Fifteen of these go into each camera gimbal, five in each of three small motors, so we need 4.5 million a year. They are bonded into a stack 1.75 mm high that carries the coils.

Outside the stack turns a magnet ring with twelve poles and a bore of 10.8 mm; leave a 0.2 mm gap. Inside is a tube of 5.96 mm with one flat, 2.85 mm off its centre. The flat must face the middle of a slot, because the position sensors are placed by it.

The winding is three-phase with nine coils, each 80 turns of 0.08 mm wire, wound straight onto the teeth through the slot mouths. Speed is at most 100°/s, and peak torque 2.4 mN·m a motor.

At 100°/s the six pole pairs give only 100 / 360 × 6 = 1.7 Hz, so iron loss hardly counts. Ordinary 0.35 mm electrical steel, M270-35A, will do, and five sheets make the 1.75 mm.

The sheet is 10.4 mm across, for the 0.2 mm gap. Nine teeth are 0.8 mm wide. Their flux splits two ways in the back iron, which therefore needs 0.4 mm and has 0.45. Each slot holds 160 wires, 0.8 mm² of copper in about 2.9 mm², which leaves room for insulation and loose winding. The mouths are 0.8 mm, ten wire diameters.

The bore is 6.0 mm with a flat, 0.02 mm clear of the tube all round, and the flat faces a slot.

A progressive die suits millions of flat parts. The slots are pierced three at a station, the keyed bore is cut with the blank, and tumbling takes the burrs off.

The part in build123d (millimetres):

```python
"""Lamination."""

from build123d import *

GLUE = 0.04  # play of a bonded seat, on the diameter
TUBE_SEAT = 6
KEY_FLAT = 2.85
TUBE_D = TUBE_SEAT - GLUE
PHASE_ANGLES = (110, 150, 190)
TEETH = 9
SHEET_T = 0.35
STATOR_D, BACK_IRON_D, SHOE_D, TOOTH_W, SLOT_MOUTH, SLOT_R = 10.4, 6.9, 9.7, 0.8, 0.8, 0.1
COIL_OUT = 4.65
FAR = 50  # beyond any piece


def keyed(d, play):
    """A round bore with the flat that clocks it on the stator's tube."""
    with BuildSketch() as shape:
        Circle((d + play) / 2)
        with Locations((0, KEY_FLAT + play / 2)):
            Rectangle(FAR, FAR, align=(Align.CENTER, Align.MIN), mode=Mode.SUBTRACT)
    return shape.sketch


def stator_slots(reach, coat=0):
    """The winding slots inside a coat, with their mouths carried out to the radius reach."""
    with BuildSketch() as slots:
        Circle(SHOE_D / 2 - coat)
        Circle(BACK_IRON_D / 2 + coat, mode=Mode.SUBTRACT)
        with PolarLocations(0, TEETH, start_angle=PHASE_ANGLES[0]):
            Rectangle(STATOR_D, TOOTH_W + 2 * coat, align=(Align.MIN, Align.CENTER), mode=Mode.SUBTRACT)
        fillet(slots.vertices(), SLOT_R - coat)
        with PolarLocations(COIL_OUT, TEETH, start_angle=PHASE_ANGLES[0] + 180 / TEETH):
            Rectangle(reach - COIL_OUT, SLOT_MOUTH - 2 * coat, align=(Align.MIN, Align.CENTER))
    return slots.sketch


with BuildPart() as sheet:
    with BuildSketch():
        Circle(STATOR_D / 2)
        add([keyed(TUBE_D, GLUE), stator_slots(STATOR_D)], mode=Mode.SUBTRACT)
    extrude(amount=SHEET_T)

result = sheet.part
```
